The lever that locks a drone's folding arm stays shut by itself, but a knock could open it. This sliding catch prevents that.

Axes, with the lever shut: x runs outward along the arm from the joint face, y to the left from the arm's axis.

- It slides along x in a channel 6.2 mm wide, whose floor is at y = -31.1. The lever's open side is at y = -21 and its end at x = 88.
- A fixed keeper has a lip that ends at x = 35, with its inner face at y = -27. The lip's outer side slopes. The catch must hook inside it, and snap past it when the lever is pushed shut.
- Upright 4 mm pins cross the channel at x = 49 and 71, y = -26.
- A spring 4 mm in diameter, 18 mm long free and 15 mm fitted, pushes it toward the joint from the pin at x = 71.
- A gloved thumb pulls it back. Allow for 50 N of knocks, grit and rain.
- 400 a year.

Everything this catch does happens in one plane, so it is a flat profile, milled from 6061 and faced to 6 mm. That leaves 0.1 mm a side in the channel.

The nose starts at x = 31.8 and so lies 3.2 mm under the lip, with 0.25 mm of play. The first slot lets it travel 4 mm, which clears the lip by 0.8 mm. A bevel of about 45 degrees on the nose rides over the lip's slope when the lever is pushed shut.

The second slot houses the spring, between its inner end and the other pin. It is long enough for the catch to slide 3.5 mm too far forward during assembly. The spring then has 18.5 mm of room and hangs slack while its pin goes in.

Past the lever's end the profile steps outward by 4 mm and forms a ridge for the thumb. The faces slide with grit between them, so they are anodised.

The model, in OpenSCAD:

```openscad
// Latch catch.

$fn = 96;

FINE_R = 2.1;
HOOK_PIN = [14, -26];
PIN_D = 4;
CATCH_PLAY = 0.25;
KEEPER_Y = -27;
LEVER_TIP = 88;
LEVER_FLOOR = -31.1;
LEVER_IN = -21;
FORK_END = 38;
CATCH_T = 6;
CATCH_TRAVEL = 4;
CATCH_NOSE = 31.8;
CATCH_TAIL = 102;
CATCH_TAIL_R = 2;
CATCH_FITTING = 3.5;  // slid forward by this, the catch leaves its spring slack while the spring's pin goes in
CATCH_PINS = [49, 71];
CATCH_SPRING_FITTED_LENGTH = 15;

CATCH_SEAT = CATCH_PINS[1] - PIN_D / 2 - CATCH_SPRING_FITTED_LENGTH;

// A slot along x, its end arcs centred on start and end.
module slot(start, end, y, width) {
    hull()
        for (x = [start, end])
            translate([x, y]) circle(d = width);
}

// A bolt with a bevelled nose and a thumb grip; one slot limits its travel, the other houses its spring.
module catch_plan() {
    outer = LEVER_FLOOR + 0.1;
    nose = KEEPER_Y + CATCH_PLAY;
    line = HOOK_PIN[1];
    grip = LEVER_TIP + CATCH_FITTING + 1;
    left = CATCH_NOSE - 2 * CATCH_TAIL_R;

    difference() {
        intersection() {
            // inner corners rounded
            offset(r = -FINE_R) offset(delta = FINE_R)
                polygon([
                    [CATCH_NOSE, nose], [FORK_END, nose], [FORK_END, outer],
                    [grip, outer], [grip + 4, outer - 4],
                    [CATCH_TAIL, outer - 4], [CATCH_TAIL, LEVER_IN],
                    [CATCH_NOSE + 4.9, LEVER_IN], [CATCH_NOSE, nose + 1]
                ]);
            // tail corners rounded; the left end lies clear of the nose
            offset(r = CATCH_TAIL_R) offset(delta = -CATCH_TAIL_R)
                translate([left, outer - 4])
                    square([CATCH_TAIL - left, LEVER_IN - outer + 4]);
        }
        slot(CATCH_PINS[0] - CATCH_TRAVEL + 0.1, CATCH_PINS[0] - 0.1, line, PIN_D + 0.2);
        slot(CATCH_SEAT + 0.6, CATCH_PINS[1] + CATCH_FITTING, line, PIN_D + 0.2);
    }
}

linear_extrude(height = CATCH_T, center = true) catch_plan();
```
